An oval piston slides 40 mm inside this pressure tube, in a pneumatic unit for welding fixtures.

- The piston is 53.8 x 28.8 mm and needs a bore of 54.5 x 29.5 mm, with straight flats and round ends.
- The tube stands between two flat faces 56 mm apart. Each face has an oval groove 1.2 mm deep: its outer wall is 58.7 x 33.7 mm, and a spigot of 54.2 x 29.2 mm stands inside it.
- An O-ring with a 1.2 mm cord lies round the foot of each spigot and must seal against the tube.
- The piston seal is 0.35 mm larger than the bore all round when free, and enters from one end.
- Four M4 screws pass outside, on 54 x 36 mm.
- Air at up to 6 bar; two million greased strokes.
- 1,000 a year.

The section is constant, so an oval 6063-T6 extrusion gives the form. It is sawn, and its ends are milled to a length of 58.4 mm: 56 mm between the faces and 1.2 mm in each groove.

The wall is 2.25 mm, so the outside is 59 x 34 mm and clears the screws. At 6 bar each 25 mm flat carries 15 N per millimetre of height and wants to bulge. The grooves hold both ends in.

An extruded outline is too rough for that fit, so the last 1.5 mm at each end is milled outside to 58.6 x 33.6 mm, with 0.05 mm of play in the groove. The bore is milled to size, hard anodised and polished for the seal.

Each mouth has a 20° cone, 1 mm wide, which leaves 1.05 mm of wall at the rim. It leads the oversize seal in, and it squeezes the O-ring against the spigot's foot. Both ends are alike, so the tube cannot be fitted upside down.

The part in build123d (millimetres):

```python
"""Tube. The bore is milled to size and polished. Both ends are alike."""

import math
from build123d import *

TUBE_L, TUBE_W, TUBE_H = 59, 34, 56  # high between the two faces
TUBE_WALL = 2.25
BORE_L, BORE_W = TUBE_L - 2 * TUBE_WALL, TUBE_W - 2 * TUBE_WALL
TUBE_SUNK = 1.2
REGISTER_WALL, REGISTER_H = 2.05, 1.5  # the ends are milled outside to fit the grooves in the faces
TUBE_LENGTH = TUBE_H + 2 * TUBE_SUNK
TUBE_LEAD, TUBE_LEAD_ANGLE = 1, 20  # cone in each end: leads the piston seal in and squeezes the O-ring
TUBE_LEAD_L = TUBE_LEAD / math.tan(math.radians(TUBE_LEAD_ANGLE))


def oval(inset=0):
    """Length and width of an outline that lies so far inside the tube's bore."""
    return BORE_L - 2 * inset, BORE_W - 2 * inset


def oval_ring(outer, inner, height):
    """A band on z = 0 between two outlines, each given by its inset from the tube's bore."""
    with BuildPart() as band:
        with BuildSketch() as outline:
            SlotOverall(*oval(outer))
            SlotOverall(*oval(inner), mode=Mode.SUBTRACT)
        extrude(outline.sketch, amount=height)
    return band.part


def oval_path(inset=0):
    """The line round the tube's bore, from the middle of its back."""
    x, r = (BORE_L - BORE_W) / 2, BORE_W / 2 - inset
    with BuildLine(mode=Mode.PRIVATE) as path:
        Line((0, r), (x, r))
        ThreePointArc((x, r), (x + r, 0), (x, -r))
        Line((x, -r), (-x, -r))
        ThreePointArc((-x, -r), (-x - r, 0), (-x, r))
        Line((-x, r), (0, r))
    return path.wire()


def oval_sweep(*profile):
    """A ring round the tube's bore, from (inset, z) corners."""
    with BuildPart() as ring:
        with BuildSketch(Plane.YZ) as section:
            with BuildLine():
                Polyline(*[(BORE_W / 2 - inset, z) for inset, z in profile], close=True)
            make_face()
        sweep(section.sketch, path=oval_path())
    return ring.part


with BuildPart() as tube:
    add(oval_ring(-TUBE_WALL, 0, TUBE_LENGTH))
    with Locations(Pos(), Location((0, 0, TUBE_LENGTH), (180, 0, 0))):
        add(oval_ring(-2 * TUBE_WALL, -REGISTER_WALL, REGISTER_H), mode=Mode.SUBTRACT)
        add(oval_sweep((-TUBE_LEAD, 0), (0, TUBE_LEAD_L), (TUBE_LEAD, 0)), mode=Mode.SUBTRACT)

result = tube.part
```
